The operator tilts our rotary table with a loose key on this shaft: 12 mm square socket, 100 mm arm, up to 150 N. One turn must tilt the table by one degree.

The shaft's worm drives a 20-tooth wheel of module 2, with a pitch radius of 20.56 mm, at 33.56 mm between axes. A self-locking 54:1 stage follows. The wheel needs up to 33 Nm, which pushes the shaft endways with 33 / 0.0206 = 1.6 kN, in either direction.

Distances run outward from the wheel's axis. A plain iron bearing, 16 mm in bore, reaches from 20 to 138.9 and must also locate the shaft endways. A scale disc beside the shaft has its face at 135, and the key has to swing in front of it.

At assembly the worm goes in from outside, through a 30.5 mm hole. Expect oil and coolant. 120 a year.

One degree a turn means 360:1 in all. With 54:1 behind it, this stage must give 6.67:1, so the worm has three starts on the 20 teeth. Its 13.3 degree lead angle doesn't lock, but the next stage does.

The axis distance sets a pitch diameter of 26 mm. The worm is then 30 mm outside and just passes the 30.5 mm hole.

I turn the shaft from 31CrMoV9, nitride it and grind the journal to 15.96 mm, for 0.04 mm of play.

- **End thrust:** a 20.5 mm shoulder stops outward movement. It is under the thread's 21 mm root, so the tool runs out. A set collar outside the bearing stops inward movement. Its 4 mm cross pin carries 1,600 / (2 × 12.6) = 64 MPa in shear.
- **Square:** 12 mm across flats and 25 mm long, starting at 153 mm, so the key swings clear of the disc.

The model, in build123d:

```python
"""Tilt shaft."""

from math import asin, cos, degrees, pi, radians, sqrt, tan
from typing import NamedTuple
from build123d import *

LEFT = (-1, 0, 0)
STANDING = (Align.CENTER, Align.CENTER, Align.MIN)
PITCH = {3: 0.5, 5: 0.8, 6: 1, 8: 1.25, 10: 1.5, 12: 1.75, 16: 2, 20: 2.5}  # ISO 261, coarse
PLAY = 0.04
SIDE_GAP = 0.1


class Holes(NamedTuple):
    """Like holes: mouths, direction, size and depth; fit is drill, ream or tap; sink is a counterbore, cone a countersink."""
    name: str
    places: list
    along: tuple
    d: float
    depth: float
    fit: str = "drill"
    through: bool = False
    sink: tuple = ()
    cone: float = 0
    fine: float = 0
    pitch = property(lambda h: h.fine or PITCH.get(h.d, 0))


class Gearing(NamedTuple):
    """A right-hand worm and its wheel: normal module, 20 degrees pressure angle; throat is the depth of the rim's hollow, if it has one."""
    module: float
    starts: int
    teeth: int
    worm_d: float
    worm_length: float
    width: float
    backlash: float
    throat: float = 0.6
    helix = property(lambda g: degrees(asin(g.starts * g.module / g.worm_d)))
    pitch = property(lambda g: pi * g.module / cos(radians(g.helix)))
    lead = property(lambda g: g.starts * g.pitch)
    radius = property(lambda g: g.teeth * g.pitch / (2 * pi))
    rim = property(lambda g: g.radius + g.module + g.throat)
    centres = property(lambda g: g.radius + g.worm_d / 2)
    worm_tip_d = property(lambda g: g.worm_d + 2 * g.module)
    worm_root_d = property(lambda g: g.worm_d - 2.5 * g.module)

    def root(g, z):
        """Radius of the wheel's root, z from its middle."""
        return g.centres - sqrt((g.worm_d / 2 + 1.25 * g.module) ** 2 - z ** 2)


def stepped(z, *steps, edge=0.5):
    """A turned outside as (r, z), from z through steps of (diameter, end); corners that face an end are chamfered."""
    points = []
    for k, (d, end) in enumerate(steps):
        r = d / 2
        points += [(r - edge, z), (r, z + edge)] if all(d > s[0] for s in steps[:k]) else [(r, z)]
        points += [(r, end - edge), (r - edge, end)] if all(d > s[0] for s in steps[k + 1:]) else [(r, end)]
        z = end
    return points


INPUT = Gearing(module=2, starts=3, teeth=20, worm_d=26, worm_length=32, width=20, backlash=0.2)
TILT_Y = 180
INPUT_D, INPUT_BODY_D, SQUARE, SQUARE_L, SET_COLLAR_Y, SET_COLLAR_W, INPUT_END = 16, 20.5, 12, 25, 319, 12, 358  # square DIN 79
SNOUT_Y = TILT_Y + INPUT.worm_length / 2 + 4
TILT_SHAFT = stepped(-INPUT.worm_length / 2, (INPUT.worm_tip_d, INPUT.worm_length / 2), (INPUT_BODY_D, SNOUT_Y - TILT_Y - SIDE_GAP),
                     (INPUT_D - PLAY, INPUT_END - TILT_Y))
TILT_SHAFT_PIN = Holes("Collar pin", [(INPUT_D / 2, 0, SET_COLLAR_Y + SET_COLLAR_W / 2 - TILT_Y)], LEFT, 4, INPUT_D, "ream", True)


def turn(outside, bore=None):
    """Revolves an outside and its bore about z."""
    inner = bore or [(0, outside[0][1]), (0, outside[-1][1])]
    with BuildSketch(Plane.XZ, mode=Mode.PRIVATE) as section:
        Polygon(*outside, *inner[::-1], align=None)
    revolve(section.sketch, Axis.Z)


def drill(*groups):
    for h in groups:
        with Locations(*[Plane(p, z_dir=h.along) for p in h.places]):
            Cylinder(h.d / 2, h.depth, align=STANDING, mode=Mode.SUBTRACT)
            if h.fit == "tap" and not h.through:
                Cylinder((h.d - h.pitch) / 2, h.depth + 3 * h.pitch, align=STANDING, mode=Mode.SUBTRACT)
            if h.sink:
                Cylinder(h.sink[0] / 2, h.sink[1], align=STANDING, mode=Mode.SUBTRACT)
            if h.cone:
                Cone(h.cone / 2, 0, h.cone / 2, align=STANDING, mode=Mode.SUBTRACT)


def cut_worm(g):
    """Cuts the thread of a gearing's worm, with a groove on +x at z = 0."""
    corners = [(r, g.pitch / 4 + (r - g.worm_d / 2) * tan(radians(20))) for r in (g.worm_root_d / 2, g.worm_tip_d / 2 + 0.5)]
    with BuildPart(mode=Mode.PRIVATE) as groove:
        with BuildLine():
            Helix(g.lead, g.lead, g.worm_d / 2)
        with BuildSketch(Plane.XZ):
            Polygon(*[(r, -z) for r, z in corners], *corners[::-1], align=None)
        sweep(is_frenet=True)
    turns = int(g.worm_length / 2 / g.pitch) + 1
    for k in range(-turns - g.starts, turns + 1):
        add(Pos(Z=k * g.pitch) * groove.part, mode=Mode.SUBTRACT)


end = INPUT_END - TILT_Y
with BuildPart() as shaft:
    turn(TILT_SHAFT)
    cut_worm(INPUT)
    with BuildSketch(Plane.XY.offset(end)):
        Circle(INPUT_D)
        Rectangle(SQUARE, SQUARE, mode=Mode.SUBTRACT)
    extrude(amount=-SQUARE_L, mode=Mode.SUBTRACT)
    drill(TILT_SHAFT_PIN)

result = shaft.part
```
